- Ties the two legs of a soldering robot's bridge together inside its base, and carries the rear of the table's bed. Datum, in mm: left end (x), legs' centreline (y, rearward), underside (z).
- Legs: 455 apart. Each has four M8 bolts at y ±22, z 11 and 82, and 5 mm dowels at y ±25, z 56.
- Bed: 136 wide, centred on x 225, underside at z 60. M5 screws ±53 from its centre, y −32 and 2; 5 mm dowels ±44, y −15.
- A belt tensioner, 38 × 20, hangs 17 below the bed at x 257, y 25. It moves ±3 in y, pulled by an M4 screw from behind at z 47.5.
- Connectors and fan pass through from the rear: 70 × 42 at x 115 and 320, z 28.5; 60 × 28 at x 400, z 36.
- Deck at z 98.5, with M4 screws at x 85, 130, 325 and 425, y 0.
- Bottom plate at z 0, with M5 screws at x 145, 365 and 439, y 0; the last also holds a foot.
- Rear panel: M3 screws at x 65 and 445, z 11 and 86, and at x 225, z 26. The mains inlet's two M3 screws are at x 400, z 16 and 56.
- Racking: 52 N m at an end.
- 200 a year.

The member needs deep ends for the legs' bolts and a level seat at mid-height, all in one line. An extrusion in 6063-T6 gives both: a box 86 × 98.5 mm with a web across it and four screw ports along its length. The ports only need tapping, M8 and 18 deep. The bolts are 71 mm apart in height, so 52 N m puts 52/0.071 = 730 N on a pair, little for M8.

The bed's seat is milled through the top, 139 wide, with 1.5 mm free on each side. It takes 0.5 mm off the 8.5 mm web, so the seat is true. The 8 mm left hold the M5 threads and the pressed dowels.

A 41 × 27 window in the web lets the tensioner through, with 0.5 mm beyond its travel at each end. Side walls are 4 mm and top and bottom 5 mm, enough for the M3, M4 and M5 threads of rear panel, deck and bottom plate. Openings for the connectors are milled through both sides.

CAD program (CadQuery, mm):

```python
"""Cross member. Its left end is at x -255 and its underside at z 14; y 0 is the legs' centreline."""

import cadquery as cq


def pm(half, about=0):
    return (about - half, about + half)


def grid(us, vs):
    return [(u, v) for u in us for v in vs]


def around(centres, offsets):
    return [(u + du, v + dv) for u, v in centres for du, dv in offsets]


def on(body, face, level, points):
    """Places on a face that looks along +X, -Y and so on, with their z out of it; points give the other two coordinates."""
    k = "XYZ".index(face[1])
    normal = tuple(int(face[0] + "1") * (i == k) for i in range(3))
    origin = tuple(level * (i == k) for i in range(3))
    plane = cq.Plane(origin, (0, 1, 0) if k == 0 else (1, 0, 0), normal)
    places = [plane.toLocalCoords(cq.Vector(*p[:k], level, *p[k:])) for p in points]
    return body.copyWorkplane(cq.Workplane(plane)).pushPoints(places)


PITCH = {3: 0.5, 4: 0.7, 5: 0.8, 6: 1, 8: 1.25, 12: 1.5}
CLEAR = {3: 3.4, 4: 4.5, 5: 5.5, 6: 6.6, 8: 9}  # ISO 273 medium
DOWEL_GRIP = 0.02  # a pressed dowel's hole is reamed this much under size
TABLE_X = -30
BASE_HALF = 200
BASE_TOP = 114
FOOT_HIGH = 12
PLATE = 2
SHEET = 1.5
FLOOR, UNDER_DECK = FOOT_HIGH + PLATE, BASE_TOP - SHEET
TUBE_Y = 98
TUBE_HIGH = 60
LEG_Y = 490
SPAN = (-255, BASE_HALF)  # between the legs
MEMBER_HALF, MEMBER_WALL = 43, 4
GROOVE_Y = 22
LEG_BOLTS, LEG_DOWELS = grid(pm(GROOVE_Y), (25, 96)), grid(pm(25), [70])
FEET_X, PLATE_SCREWS_X = pm(184), pm(110)
DECK_TOP = {-1: grid((-170, -125), [LEG_Y]), 1: grid((70, 170), [LEG_Y])}
COMMAND_PORT = (-140, 54)
FAN_AT = (65, 42.5)
INLET_AT = (145, 50)
INLET_HOLES = grid([0], pm(20))
REAR_SCREWS = grid(pm(190), (25, 100)) + [(TABLE_X, 40)]
REAR_WINDOWS = grid((COMMAND_PORT[0], FAN_AT[0]), FAN_AT[1:])
SLIDE_X = (-14, 6)
SLIDE_WIDE = 38
TAKE_UP = 3
JACK_AT = (0, -12.5)
BED_Z = FLOOR + TUBE_HIGH
BED_HALF = 68
X_MOTOR = (32, 150)
X_CENTRES = 369
X_IDLER = (X_MOTOR[0], X_MOTOR[1] + X_CENTRES)
X_JACK = (TABLE_X + X_IDLER[0], BED_Z + JACK_AT[1])
BED_SCREWS = grid(pm(53), (TUBE_Y, 458, 492))
BED_DOWELS = grid(pm(44), [475])
BED_PLAY = 1.5


def both_sides(half):
    """The corners of an outline that is symmetric about its second axis."""
    return half + [(-u, v) for u, v in half[::-1]]


def press_seat(places, d, deep):
    """A dowel's bore with its lead-in."""
    bore = d - DOWEL_GRIP
    return places.cskHole(bore, bore + 0.6, 90, deep)


def window(places, size, radius, deep):
    return places.placeSketch(cq.Sketch().rect(*size).vertices().fillet(radius)).cutBlind(-deep)


def cavity(wall, tip, web):
    """The hollow on one side of the web, around the two ribs for the leg bolts."""
    inner, (near, far) = MEMBER_HALF - MEMBER_WALL, pm(7.5, GROOVE_Y)
    corners = both_sides([(near, wall), (near, tip), (far, tip), (far, wall), (inner, wall), (inner, web)])
    return (
        cq.Workplane("YZ", origin=(SPAN[0], 0, 0))
        .polyline(corners)
        .close()
        .extrude(SPAN[1] - SPAN[0])
        .edges("|X")
        .filter(lambda e: abs(e.Center().z - tip) > 0.1)
        .fillet(2)
        .edges("|X")
        .filter(lambda e: abs(e.Center().z - tip) < 0.1)
        .fillet(7)
    )


member = (
    cq.Workplane("XY", origin=(SPAN[0], 0, FLOOR))
    .box(SPAN[1] - SPAN[0], 2 * MEMBER_HALF, UNDER_DECK - FLOOR, centered=(False, True, False))
    .edges("|X")
    .fillet(1)
    .cut(cavity(FLOOR + 5, 32.5, BED_Z - 8))
    .cut(cavity(UNDER_DECK - 5, 88.5, BED_Z + 0.5))
)
member = on(member, "+X", SPAN[1], LEG_BOLTS).hole(8 - PITCH[8])

# seat of the X bed
member = member.cut(
    cq.Workplane("XY", origin=(TABLE_X, 0, BED_Z))
    .box(2 * (BED_HALF + BED_PLAY), 2 * MEMBER_HALF, UNDER_DECK - BED_Z, centered=(True, True, False))
)
# threads are at their major diameter
member = on(member, "+Z", BED_Z, [(TABLE_X + x, y - LEG_Y) for x, y in BED_SCREWS if y > TUBE_Y]).hole(5, 8)
member = press_seat(on(member, "+Z", BED_Z, around([(TABLE_X, -LEG_Y)], BED_DOWELS)), 5, 8)

# for the belt tensioner
room = (SLIDE_WIDE + 3, SLIDE_X[1] - SLIDE_X[0] + 2 * TAKE_UP + 1)
member = window(on(member, "+Z", BED_Z, [(X_JACK[0], X_IDLER[1] + sum(SLIDE_X) / 2 - LEG_Y)]), room, 4.5, 10)
member = on(member, "+Y", MEMBER_HALF, [X_JACK]).hole(CLEAR[4], MEMBER_WALL)

member = on(member, "+Z", UNDER_DECK, [(x, 0) for x, _ in DECK_TOP[-1] + DECK_TOP[1]]).hole(4, 5)
member = on(member, "-Z", FLOOR, grid(FEET_X[1:] + PLATE_SCREWS_X, [0])).hole(5, 5)

for face, y in (("+Y", MEMBER_HALF), ("-Y", -MEMBER_HALF)):
    member = window(on(member, face, y, REAR_WINDOWS), (70, 42), 5, MEMBER_WALL)
    member = window(on(member, face, y, [INLET_AT]), (60, 28), 5, MEMBER_WALL)

member = on(member, "+Y", MEMBER_HALF, REAR_SCREWS + around([INLET_AT], INLET_HOLES[:1])).hole(3, MEMBER_WALL)
# a blind thread has three pitches of core hole under it
member = on(member, "+Y", MEMBER_HALF, around([INLET_AT], INLET_HOLES[1:])).hole(3, 6)
member = on(member, "+Y", MEMBER_HALF, around([INLET_AT], INLET_HOLES[1:])).hole(3 - PITCH[3], 6 + 3 * PITCH[3])

for face, x in zip(("-X", "+X"), SPAN):
    member = on(member, face, x, LEG_BOLTS).hole(8, 18)
    member = press_seat(on(member, face, x, LEG_DOWELS), 5, 8)

result = member
```
